- Front casing of a robot's wrist: covers the last gear and holds the seal on the turning tool flange.
- Datum: the face on which the gear's flange lies.
- Gear: flange 55 across, 11 thick, with screw heads 3 high on its front; body 42.5 across from there to 22. The flange's rim has two radial M3 threads at height 6, 90° apart.
- Tool flange: 40 across, turning, from 22.5 to 34.
- Seal: 40 × 47 × 4.
- A tool up to 52 across begins at 34. The wrist behind is 60 across; nothing here, screw heads included, may exceed 62.
- Coffee splashes and wiping. The gear's screws must be reachable after this piece comes off.
- 300 a year.

The seal must run true to the tool flange, so the ring centres itself on the gear's body. Its bore is 42.52, and that fit is turned in one chucking with the 47 seat for the seal.

From the datum to 15 the bore opens to 55.1. This skirt slips over the gear's flange and leaves 1 mm in front of the screw heads. The outside is 57, within the wrist's 60, so the skirt is only 0.95 thick. It carries no working load; the tool's weight goes through the gear.

The ring ends at 31, with the seal in its last 4 mm and 3 mm free to the tool. A 2 mm chamfer breaks the front edge.

Two radial M3 screws hold it, so it pulls off forwards and bares the gear's screws. Turned 6061 with a powder coat suits 300 a year and stands up to wiping. The coat stays on the outside: the bores and the seal's seat are masked, since 0.06 to 0.1 on each face would use up both the 0.02 on the gear's body and the 0.1 round its flange.

The part in OpenSCAD (millimetres):

```openscad
// Nose ring.

$fn = 192;

LEAD = 0.5;  // lead-in chamfer
FIT = 0.02;  // clearance on the diameter of a pilot
CLEAR_3 = 3.4;
WRIST_END = 107;
FLAT_14_FLANGE = 55;
FLAT_14_FLANGE_T = 11;
FLAT_14_BODY = 42.5;
CAP_T = 6;
J6_IN = WRIST_END + CAP_T;
NOSE_RING_END = 144;
EDGE = 0.3;

SEAL_D = 47;
SEAL_W = 4;
NOSE_RING_D = 57;
NOSE_RING_L = NOSE_RING_END - J6_IN;
NOSE_RING_CHAMFER = 2;
NOSE_SKIRT = FLAT_14_FLANGE_T + 4;
NOSE_SCREW_AT = 6;
NOSE_SCREWS = [0, 270];

skirt_r = (FLAT_14_FLANGE + 0.1) / 2;
pilot_r = (FLAT_14_BODY + FIT) / 2;
seal_r = SEAL_D / 2;
ring_r = NOSE_RING_D / 2;
eps = 0.6;

module ring() {
    rotate_extrude()
        polygon([
            [skirt_r, EDGE],
            [skirt_r + EDGE, 0],
            [ring_r, 0],
            [ring_r, NOSE_RING_L - NOSE_RING_CHAMFER],
            [ring_r - NOSE_RING_CHAMFER, NOSE_RING_L],
            [seal_r + LEAD, NOSE_RING_L],
            [seal_r, NOSE_RING_L - LEAD],
            [seal_r, NOSE_RING_L - SEAL_W],
            [pilot_r, NOSE_RING_L - SEAL_W],
            [pilot_r, NOSE_SKIRT + LEAD],
            [pilot_r + LEAD, NOSE_SKIRT],
            [skirt_r, NOSE_SKIRT]
        ]);
}

module ring_screw() {
    floor_r = FLAT_14_FLANGE / 2 - eps;
    translate([floor_r, 0, NOSE_SCREW_AT])
        rotate([0, 90, 0])
            cylinder(d = CLEAR_3, h = ring_r + eps - floor_r);
}

difference() {
    ring();
    for (angle = NOSE_SCREWS)
        rotate([0, 0, angle])
            ring_screw();
}
```
